One side of a robot's upper arm hangs in a reducer. The other side needs a stub axle in a ball bearing, and four cables of 8 to 12 mm must pass through it along the axis and twist as the arm swings through 180°.

Distances are from the robot's middle plane, outward. The arm offers a flat seat at 157 mm in a Ø200 recess, with a Ø146 bore behind it and eight M10 threads on Ø170. The bearing is a 6020 (100 × 150 × 24 mm), from 192 to 216 mm; its inner ring is pressed on and needs a shoulder on the arm's side. The bearing's housing begins at 188 mm.

Worst load: 34 kN across the bearing, when the arm hits its end stops. 300 a year.

The cables decide the section: a Ø80 bore gives four of them room to twist and still leaves 10 mm of wall under the Ø100 bearing journal.

From the arm outward I have a pilot 8 mm long for the Ø146 bore, a flange of Ø196 × 12 mm with eight 11 mm holes, a neck of Ø110 that forms the bearing's shoulder, and a journal 25 mm long with a slight press fit.

The bearing's middle lies 35 mm outside the flange. There the neck carries 34 × 35 = 1,190 N m, and with a section modulus of 94 cm³ the stress is 13 MPa. Strength is no issue, so aluminium will do and saves weight on the moving arm. I take 7075-T6.

It is turned from hollow bar, because a solid blank would lose its whole core as chips, and then drilled.

The part in CadQuery (millimetres):

```python
"""Shoulder trunnion."""

import cadquery as cq

JOURNAL, SLIP, WIDE_PILOT = 0.005, -0.01, -0.09  # on the radius: k5 under a small bearing (this Ø100 journal takes twice that, m5), g6 under a hub, the play of pilots over 90
CLEARANCE = {3: 3.4, 4: 4.5, 5: 5.5, 6: 6.6, 8: 9, 10: 11, 12: 13.5, 14: 15.5, 16: 17.5, 20: 22}
SHOULDER_UNIT = dict(output=(160, 110, 16, 8), flange=(260, 236, 10, 12), pilot=210, stations=(10, 46, 68, 108), shaft=24)
SHOULDER_FACE = 154
SHOULDER_LAND = SHOULDER_FACE + SHOULDER_UNIT["stations"][1]
SHOULDER_TRUNNION = dict(pilot=146, flange=196, circle=170, thread=10, bore=80, seat=157)
TRUNNION_FLANGE = 12
BEARINGS = {6001: (12, 28, 8), 6004: (20, 42, 12), 6804: (20, 32, 7), 6006: (30, 55, 13), 6014: (70, 110, 20), 6020: (100, 150, 24)}


def spigot(d):
    """The radius of a pilot that slides into a bore of that size."""
    return d / 2 + (WIDE_PILOT if d > 90 else 2 * SLIP)


def rod(r, z0, z1):
    return cq.Workplane("XY", origin=(0, 0, z0)).circle(r).extrude(z1 - z0)


size = SHOULDER_TRUNNION
number = 6020
land = SHOULDER_LAND

bore, _, width = BEARINGS[number]
z, back, hole, pilot = size["seat"], size["seat"] + TRUNNION_FLANGE, size["bore"] / 2, spigot(size["pilot"])
end = land - 7 + width

trunnion = (
    rod(size["flange"] / 2, z, back).edges("%CIRCLE").chamfer(1)
    .union(rod(pilot, z - 8, z).faces("<Z").edges().chamfer(1))
    .union(rod(bore / 2 + 5, back, land - 8).faces(">Z").edges().chamfer(1))
    .union(rod(bore / 2 + 2 * JOURNAL, land - 8, end).faces(">Z").edges().chamfer(1))
    .cut(rod(hole, z - 8, end))
    .edges(cq.selectors.RadiusNthSelector(0)).chamfer(1)
)

# Clearance holes
bolts = (
    cq.Workplane("XY", origin=(0, 0, z))
    .polarArray(size["circle"] / 2, 180 / 8, 360, 8)
    .circle(CLEARANCE[size["thread"]] / 2)
    .extrude(TRUNNION_FLANGE + 0.5)
)
trunnion = trunnion.cut(bolts)

result = trunnion
```
